The drone lands on two long feet, one on each side. Design the bar; x runs along it from its middle.

Two leg fittings, each 36 mm long with a bore of 20.1 mm, sit at x ±66. An M3 screw crosses each, square to the bar and 20° off horizontal. The bar is pushed through both fittings from one end. Rubber pads then go over the ends: bore 19.2 mm, 58 mm deep, with a closed end 7 mm thick. They alone touch flat ground. For standing on slopes, the foot should measure 500 to 620 mm over the pads.

A level landing at 3 g puts 212 N on each pad, at worst 3 mm from its outer end. Students will bend some, so it must be easy to replace. Mud and wet grass. 3,000 a year.

Sawn tube suits a straight bar that slides through two bores. It is 6061-T6, 20 mm in diameter with a 1.5 mm wall, anodised against mud.

At 546 mm long it measures 560 mm over the pads. The ground then pushes at x 277, and the fitting's edge is at x 84. The moment there is 212 N × 193 mm = 41 N m. Over a section modulus of 375 mm³ that gives 109 MPa, well below the alloy's yield of about 240 MPa. In an overload the bar bends before it breaks, and shows it.

Two 3.4 mm holes at x ±66 take the cross screws. They lie 20° from the neutral axis, inside the fittings, where they weaken the tube little. The pads stretch by 0.8 mm over the plain ends and need no fastening. To replace a bent bar, pull off the pad at its straight end, take out two screws and slide it out by the bent end. If both ends are bent, take out the screws, saw the bar through between the fittings and draw each half outward.

The model, in OpenSCAD:

```openscad
// Skid. y runs along the cross screws, so z leans 20 degrees from upright.

$fn = 96;

CLEAR_M3 = 3.4;
LEG_Y = 66;
SKID_D = 20;
SKID_WALL = 1.5;
SKID_L = 546;

eps = 0.01;

module across(diameter, x, z) {
    translate([x, 0, z])
        rotate([90, 0, 0])
            cylinder(d = diameter, h = 40, center = true);
}

difference() {
    rotate([0, 90, 0])
        cylinder(d = SKID_D, h = SKID_L, center = true);
    rotate([0, 90, 0])
        cylinder(d = SKID_D - 2 * SKID_WALL, h = SKID_L + 2 * eps, center = true);
    for (x = [-LEG_Y, LEG_Y])
        across(CLEAR_M3, x, 0);
}
```
